We need a small adjustable stop for the front edge of a microplate in a dispenser. Two of them, 77 mm apart, close the seat at the front, and the plate is lowered in from above by hand. Plates can be a little short, so the lab must be able to move each stop toward the plate by about 0.7 mm and fix it again.

The stop stands on a flat aluminium adapter, level with the plate's underside. An M3 thread, 5.5 mm deep, lies 9.2 mm in front of the seat's edge. The adapter ends 12.4 mm in front of that edge, and its surface is level for 10 mm to either side of the thread. The only load is a hand pushing the plate against the stop. Spilt reagent and 70% ethanol get on it. Make 1000 a year, two for each instrument.

One screw in a slot gives the adjustment. The stop is a block 13 x 12.4 x 3.5 mm, milled from 6061-T6 and anodised against reagent and ethanol.

- Its rear face lies 9.2 mm from the screw, on the seat's edge, and its front is then flush with the adapter.
- The 3.4 mm slot is open to the front, so the stop can slide toward the plate by the 0.7 mm asked. The other way it has about 1 mm before the slot's end meets the screw.
- A 7 mm wide channel sinks the 5.6 mm pan head, all but 0.1 mm of its height. It leaves a 1.2 mm floor to clamp on and 3 mm of metal at each side.
- A 1 mm chamfer on the upper rear edge guides the plate down. Below it 2.5 mm of upright face remain to locate the plate.

CAD program (CadQuery, mm):

```python
"""Front stop. Its origin is on the screw's axis, at the underside, and +Y points to the plate.

FRONT_STOPS holds the places of the two screws, with y from the middle of the seat, which is NEST_W wide.
"""

import cadquery as cq

NEST_W = 86.2
FRONT_STOPS = [(14.5, -52.3), (91.5, -52.3)]

reach = -NEST_W / 2 - FRONT_STOPS[0][1]
stop = (
    cq.Workplane("XY")
    .center(0, (reach - 3.2) / 2)
    .rect(13, reach + 3.2)
    .extrude(3.5)
    .edges(">Y and >Z")
    .chamfer(1)
)
head_slot = cq.Workplane("XY", origin=(0, -3, 1.2)).slot2D(2 * 3.8 + 7, 7, 90).extrude(3)
screw_slot = cq.Workplane("XY", origin=(0, -3, 0)).slot2D(2 * 3.8 + 3.4, 3.4, 90).extrude(3)

result = stop.cut(head_slot).cut(screw_slot)
```
